- 12,000 a year, for both ends of a vacuum capacitor. It takes the strap's screw, stiffens the cap against 118 N of air pressure and centres six thin copper cups.
- Datum: the end cap's outer face, z = 0.
- Cap: 8 mm hole, inside face at z = 0.8, flat to 33.7 mm diameter, bore 36.9 mm. Vacuum-tight braze, 0.05 mm thick.
- Cup feet: holes of 10 to 22 mm in steps of 2.4 mm, undersides at z = 5.6 down to 2.6 in steps of 0.6. Vents start 1.3 mm outside each hole and stay open.
- Alumina tube: 35 mm bore from z = 5.05. Centre in it with 0.01 to 0.05 mm of play at 780 °C, where alumina has grown 0.60 %. Gas must get past.
- Opposite pole: a hollow cylinder, 30.2 mm outside and 16.6 mm inside, ends at z = 7.6, and the stem within it at z = 19.1; stay 1 mm clear.
- Screw: M5, reaching z = 6, 1 N m. The strap must bear on the cap.

Oxygen-free copper brazes cleanly, conducts well and heads well cold: a 38 g slug makes this 28 g piece, where 36 mm bar would take 109 g.

The 35.2 mm flange stiffens the cap and seals on a land out to 33.6 mm; a 0.8 mm chamfer clears the cap's corner. Six steps, each 0.03 mm under its cup's hole, leave seats 1.2 mm wide, just short of the vents. The floor lies 0.6 mm below the last seat, so those vents stay open too.

For the tube, 35·1.006 less 0.02 mm of play, divided by copper's 1.0148, gives 34.68 mm cold. This pilot is split into six lugs by 3 mm notches for gas. At 1.2 mm thick, the lugs stay over 1 mm from the opposite cylinder. Seats and lugs are milled in one set-up.

The spigot ends at z = 0.2, under the cap's face. The M5 hole is blind, and the stem runs to z = 12, which leaves 1.5 mm of copper beyond the drill point.

The part in CadQuery (millimetres):

```python
"""Terminal post."""

from math import radians, tan
import cadquery as cq

TUBE_BORE = 35  # H6, ground right through: it centres both halves
CAP_T = 0.8  # thin, so that the rim yields to the ceramic
CAP_HOLE = 8
FOIL = 0.05
BRAZE_PLAY = 0.03  # on the diameter
CUPS = 12
CUP_T = 0.2
GAP = 0.4  # 12.5 kV/mm at the test voltage
SPIGOT_D = CAP_HOLE - BRAZE_PLAY
SINK = 0.2  # the spigot ends under the cap's face, so the strap bears on the cap
FLANGE_D, FLANGE_CHAMFER = 35.2, 0.8  # seals on the cap and stiffens it against the air's pressure
FIRST_FOOT_HOLE = 10
FLOOR_Z, STEP = 2, 0.6  # the floor lies one step under the last seat, clear of that foot and its vents
POST_L = 12  # from the cap's face
POST_R = 0.8  # eases the field at the tip
THREAD_D, THREAD_PITCH, THREAD_L = 5, 0.8, 6  # ISO 261 M5 for the strap's screw, 1.5 N m at most
TAP_L = THREAD_L + 2 * THREAD_PITCH  # full thread and the tap's lead
CORE_D = THREAD_D - THREAD_PITCH
CORE_L = 9
DRILL_POINT = CORE_D / 2 / tan(radians(118 / 2))
COUNTERSINK_D = 5.8
COPPER_GROWTH, ALUMINA_GROWTH = 1.0148, 1.006  # from 20 to 780 C
HOT_PLAY = 0.02
PILOT_D = round((TUBE_BORE * ALUMINA_GROWTH - HOT_PLAY) / COPPER_GROWTH, 2)
LUGS, LUG_T, LUG_R = 6, 1.2, 0.5
RIM_Z, LUG_Z = 4, 7.5  # foot and tip of the lugs
NOTCH = 3  # between the lugs, for pumping
SEATS = CUPS // 2
FLANGE_Z = CAP_T + FOIL
RIM_BORE = PILOT_D - 2 * LUG_T


def foot_hole(seat):
    """The hole in the foot of the electrode on a seat; seats are counted outward from 0."""
    return FIRST_FOOT_HOLE + 4 * seat * (CUP_T + GAP)


def step_d(seat):
    return foot_hole(seat) - BRAZE_PLAY


def seat_z(seat):
    """From its own end face to a seat."""
    return FLOOR_Z + (SEATS - seat) * STEP


# Flange with its raised rim
part = (
    cq.Workplane("XY", origin=(0, 0, FLANGE_Z))
    .circle(FLANGE_D / 2)
    .extrude(RIM_Z - FLANGE_Z)
    .faces("<Z")
    .edges()
    .chamfer(FLANGE_CHAMFER)
    .faces(">Z")
    .workplane()
    .circle(PILOT_D / 2)
    .extrude(LUG_Z - RIM_Z)
    .faces(">Z")
    .workplane()
    .circle(RIM_BORE / 2)
    .cutBlind(FLOOR_Z - LUG_Z)
    .faces(">Z")
    .edges()
    .fillet(LUG_R)
)

# Notches part the rim into lugs
notches = (
    cq.Workplane("XY", origin=(0, 0, RIM_Z))
    .polarArray(PILOT_D / 2, 0, 360, LUGS)
    .rect(4 * LUG_T, NOTCH)
    .extrude(LUG_Z)
)
part = part.cut(notches)

# Steps and stem
for seat in range(SEATS + 1):
    top = seat_z(seat - 1) if seat else POST_L
    part = part.union(
        cq.Workplane("XY", origin=(0, 0, FLOOR_Z)).circle(step_d(seat) / 2).extrude(top - FLOOR_Z)
    )
part = part.faces(">Z").edges().fillet(POST_R)
part = part.union(
    cq.Workplane("XY", origin=(0, 0, SINK)).circle(SPIGOT_D / 2).extrude(FLANGE_Z - SINK)
)

# Terminal thread, blind so that the vacuum stays sealed
part = (
    part.faces("<Z")
    .workplane(origin=(0, 0, SINK))
    .cskHole(THREAD_D, COUNTERSINK_D, 90, depth=TAP_L)
    .faces("<Z")
    .workplane(origin=(0, 0, SINK))
    .hole(CORE_D, CORE_L)
)
drill_point = cq.Solid.makeCone(CORE_D / 2, 0, DRILL_POINT, pnt=cq.Vector(0, 0, SINK + CORE_L))
part = part.cut(cq.Workplane(obj=drill_point))

result = part
```
